Two clamps on a folding stand are tightened by hand with an M8 × 20 hexagon bolt, and each bolt needs a grip. The bolt's head is 13 mm across flats and 5.3 mm high.

Measure from the underside of the head. With the clamp tight, the nearest steel is 10.5 mm away along the shank. Around the bolt's axis there is room for 40 mm across before the grip fouls a leg. The player puts about 1.5 N m on it with finger and thumb, often with damp hands, and the grip must never slip on the bolt. It gets knocked in the bag. We use 20,000 a year.

Moulding PP straight over the bolt's head locks the grip to the hexagon, with no screw or glue to work loose.

The body is 22 mm across with six rounded lobes reaching 26 mm. Finger and thumb then need 1.5 N m / 26 mm = 58 N each, and the lobes keep damp fingers from sliding round.

Plastic has to enclose the head on every side. Round the hexagon's corners and over the top there are about 3 mm, and behind it 4 mm, where a 16 mm boss runs down the shank. That boss stays 6.5 mm clear of the nearest steel. At this size there is no room for a cored ring between head and rim, so the body is solid.

The sides have 3° of draft. The face is domed, with a shallow 7 mm spot in the middle.

The part in FreeCAD (millimetres):

```python
"""Small knob."""

from math import acos, atan2, cos, degrees, radians, sin, tan

import FreeCAD as App
import Part
from FreeCAD import Vector

M8 = 8
M8_AF = 13
M8_HEAD_H = 5.3
SMALL_KNOB = (22, 26, 20)
KNOB_LOBES, KNOB_LOBE_D = 6, 4
KNOB_HUB_D, KNOB_HUB_H, KNOB_SKIRT, KNOB_TOP = 16, 4, 1, 9
KNOB_SPOT_D, KNOB_SPOT_DEEP = 7, 0.5
ROOT_R = 0.8
DRAFT = 3
Z_AXIS = Vector(0, 0, 1)


def polar(r, angle, z=0):
    return Vector(r * cos(radians(angle)), r * sin(radians(angle)), z)


def make_star(body_d, lobes_d, z, inset):
    """Outline of the lobed body at height z, moved inwards by inset."""
    lobe_at = (lobes_d - KNOB_LOBE_D) / 2
    root_at = body_d / 2 + ROOT_R
    root_to_lobe = KNOB_LOBE_D / 2 + ROOT_R
    # direction of a root fillet's centre, seen from the knob's axis and from the lobe's
    f = acos((root_at**2 + lobe_at**2 - root_to_lobe**2) / (2 * root_at * lobe_at))
    b = degrees(atan2(root_at * sin(f), root_at * cos(f) - lobe_at))
    f = degrees(f)

    body_r = body_d / 2 - inset
    lobe_r = KNOB_LOBE_D / 2 - inset
    root_r = ROOT_R + inset
    step = 360 / KNOB_LOBES
    edges = []
    for i in range(KNOB_LOBES):
        a = i * step
        lobe = polar(lobe_at, a, z)
        body_1, body_2 = polar(body_r, a - f, z), polar(body_r, a + f, z)
        lobe_1, lobe_2 = lobe + polar(lobe_r, a - b), lobe + polar(lobe_r, a + b)
        root_1 = polar(root_at, a - f, z) - polar(root_r, a - (f + b) / 2)
        root_2 = polar(root_at, a + f, z) - polar(root_r, a + (f + b) / 2)
        edges += [
            Part.Arc(body_1, root_1, lobe_1).toShape(),
            Part.Arc(lobe_1, lobe + polar(lobe_r, a), lobe_2).toShape(),
            Part.Arc(lobe_2, root_2, body_2).toShape(),
            Part.Arc(body_2, polar(body_r, a + step / 2, z), polar(body_r, a + step - f, z)).toShape(),
        ]
    return Part.Wire(edges)


def make_knob(body_d, lobes_d, bolt_l):
    """Moulded over the head of an ISO 4017 M8 bolt, whose underside is z = 0."""
    draft = tan(radians(DRAFT))
    knob = Part.makeLoft([
        make_star(body_d, lobes_d, -KNOB_SKIRT, 0),
        make_star(body_d, lobes_d, KNOB_TOP, (KNOB_SKIRT + KNOB_TOP) * draft),
    ], True, True)

    # domed face with a sunk spot
    rim = Vector(lobes_d / 2, 0, KNOB_TOP / 3)
    spot = Vector(KNOB_SPOT_D / 2, 0, KNOB_TOP)
    chord = rim - spot
    middle = (rim + spot) * 0.5 + Vector(-chord.z, 0, chord.x) * (1.2 / chord.Length)
    profile = Part.makePolygon([
        rim,
        Vector(lobes_d / 2, 0, -KNOB_SKIRT),
        Vector(0, 0, -KNOB_SKIRT),
        Vector(0, 0, KNOB_TOP - KNOB_SPOT_DEEP),
        Vector(KNOB_SPOT_D / 2 - KNOB_SPOT_DEEP, 0, KNOB_TOP - KNOB_SPOT_DEEP),
        spot,
    ])
    dome = Part.Arc(spot, middle, rim).toShape()
    crown = Part.Face(Part.Wire(profile.Edges + [dome])).revolve(Vector(0, 0, 0), Z_AXIS, 360)

    hub_h = KNOB_HUB_H - KNOB_SKIRT
    hub = Part.makeCone(KNOB_HUB_D / 2, KNOB_HUB_D / 2 - hub_h * draft, hub_h,
                        Vector(0, 0, -KNOB_SKIRT), Vector(0, 0, -1))
    return knob.common(crown).fuse(hub).cut(make_hex_bolt(bolt_l)).removeSplitter()


def make_hexagon(across, height):
    corners = [polar(across / cos(radians(30)) / 2, 60 * i) for i in range(6)]
    hexagon = Part.Face(Part.makePolygon(corners + corners[:1])).extrude(Vector(0, 0, height))
    points = [(0, 0), (across / 2, 0), (0.6 * across, 0.06 * across), (0.6 * across, height - 0.06 * across),
              (across / 2, height), (0, height), (0, 0)]
    profile = Part.makePolygon([Vector(x, 0, z) for x, z in points])
    chamfered = Part.Face(profile).revolve(Vector(0, 0, 0), Z_AXIS, 360)
    return hexagon.common(chamfered)


def make_hex_bolt(length):
    shank = Part.makeCylinder(M8 / 2, length, Vector(0, 0, -length))
    end = [e for e in shank.Edges if e.BoundBox.ZMax < -length + 0.1]
    shank = shank.makeChamfer(0.6, end)
    return make_hexagon(M8_AF, M8_HEAD_H).fuse(shank)


result = make_knob(*SMALL_KNOB)
Part.show(result)
```
